Please design the piston for a 32 mm air cylinder bore. The rod is guided elsewhere, so the piston must not rub.

The datum is the plane where the rod's neck ends. The neck is 12.96 across and reaches 2.5 ahead of it, where the rod steps up to 15.94; an M8 stud reaches 12 behind it. On the same plane, facing forward, lies the back of a soft stop ring: 27 outside and 4 thick, with a 16.6 hole 1.3 deep that widens to 18.4. The ring must snap on. The piston also carries a magnet ring 31 x 28 x 4, which mustn't take the stop's blow, and a double-acting seal 32 x 24 x 3.

Air pushes with 563 N at 7 bar. The front stop strikes with 1.9 kN, and a second soft ring meets the rear face. The rod can't be gripped through the piston, so provide for tightening. 10,000 a year.

With 31.4 mm outside there is 0.3 mm all round, and only the seal touches the bore. All the features that matter are round and share one axis, so I turn them in one chucking from 6061-T6 and anodise the piece.

The body is 12 long, flush with the stud. In front, a 2 mm hub has a 17 mm spigot and an 18 mm bead for the stop ring, and a 13 mm bore that centres the rod's neck.

The magnet fits round a 27.8 nose and starts 0.8 behind the ring's seat. Epoxy holds it against the shoulder at its back, as the nose alone would let it slide off forward. The nose backs the whole 27 mm ring, so the blow goes past the magnet. Behind it comes the seal groove, 24 across its floor and 3.4 wide.

Two 4.2 mm holes in the rear face, 16 apart and 4 deep, take a pin spanner. They leave 1.9 mm of metal to both the thread and the seal groove.

The model, in build123d:

```python
"""Piston."""

import math
from build123d import *

BORE = 32
SIDES = (-1, 1)  # of the axis, for the two spanner holes
M8 = (8, 1.25, 6.8)
POINT = 140  # the drills' point angle
BREAK = 0.3  # chamfer on edges and on the mouths of holes
LEAD_ANGLE = 30  # of every lead-in that a seal passes
LEAD = 0.5  # its height on the radius
LEAD_SLOPE = math.tan(math.radians(LEAD_ANGLE))
LEAD_L = LEAD / LEAD_SLOPE
SEAT_D = BORE + 2 * LEAD  # the radius to which the groove's cut reaches, well outside the piston
SPIGOT_D, SPIGOT_L, BEAD_D, BEAD_L = 17, 1.3, 18, 0.7  # the bumper, which is the soft stop ring, snaps over the bead
HUB_L = SPIGOT_L + BEAD_L
PISTON_L, PISTON_D = 12, 31.4  # only its seal touches the bore
MAGNET_BORE = 28
MAGNET_T = 4
MAGNET_PLAY = 0.2
MAGNET_AT = 0.8  # behind the bumper's seat
PISTON_GROOVE_D, PISTON_GROOVE_W, PISTON_GROOVE_AT = 24, 3.4, 8.3
PILOT_D = 13
PILOT_L = 2
SPANNER_D, SPANNER_L, SPANNER_PITCH = 4.2, 4, 16  # holes for a face spanner with pins of 4
BASE = (Align.CENTER, Align.CENTER, Align.MIN)


def point_length(d):
    """How far a drill's point runs ahead of its full diameter."""
    return d / 2 / math.tan(math.radians(POINT / 2))


def half_section(*corners):
    """A sketch to revolve about z, from its (radius, z) corners."""
    with BuildSketch(Plane.XZ, mode=Mode.PRIVATE) as half:
        Polygon(*corners, align=None)
    return half.sketch


def turned(*corners):
    section = half_section(*corners)
    with BuildPart() as solid:
        revolve(section, Axis.Z)
    return solid.part


def rims(builder, *places):
    """The round edges at these (diameter, z)."""
    return [edge for edge in builder.edges().filter_by(GeomType.CIRCLE)
            if any(math.dist((2 * edge.radius, edge.arc_center.Z), place) < 0.001 for place in places)]


def groove_section(d, width, at):
    """An outside groove of floor diameter d, centred on z = at."""
    return half_section((d / 2, at - width / 2), (SEAT_D, at - width / 2), (SEAT_D, at + width / 2), (d / 2, at + width / 2))


def bumper_hub():
    """The spigot and bead that keep a bumper, standing on z = 0."""
    with BuildPart() as hub:
        Cylinder(SPIGOT_D / 2, SPIGOT_L, align=BASE)
        with Locations((0, 0, SPIGOT_L)):
            Cylinder(BEAD_D / 2, BEAD_L, align=BASE)
        chamfer(rims(hub, (BEAD_D, HUB_L)), BREAK)
    return hub.part


def facing(at, outward):
    """A place on a face, with z pointing out of it."""
    return Location(Plane(at, z_dir=outward))


r, nose, front = PISTON_D / 2, MAGNET_BORE - MAGNET_PLAY, MAGNET_AT + MAGNET_T
lands = half_section((0, front), (r, front), (r, PISTON_L - LEAD_L), (r - LEAD, PISTON_L), (0, PISTON_L))
groove, hub = groove_section(PISTON_GROOVE_D, PISTON_GROOVE_W, PISTON_GROOVE_AT), bumper_hub()
pin_hole = turned((0, 0), (0, -SPANNER_L - point_length(SPANNER_D)), (SPANNER_D / 2, -SPANNER_L), (SPANNER_D / 2, 0))
with BuildPart() as piston:
    revolve(lands, Axis.Z)
    Cylinder(nose / 2, front, align=BASE)  # backs the bumper and carries the magnet
    with Locations(facing((0, 0, 0), (0, 0, -1))):
        add(hub)
    revolve(groove, Axis.Z, mode=Mode.SUBTRACT)
    with Locations(facing((0, 0, -HUB_L), (0, 0, -1))):
        CounterBoreHole(M8[0] / 2, PILOT_D / 2, PILOT_L)
    chamfer(rims(piston, (nose, 0), (PILOT_D, -HUB_L), (M8[0], PILOT_L - HUB_L), (PISTON_D, front), (M8[0], PISTON_L)), BREAK)
    with Locations(*[(side * SPANNER_PITCH / 2, 0, PISTON_L) for side in SIDES]):
        add(pin_hole, mode=Mode.SUBTRACT)

result = piston.part
```
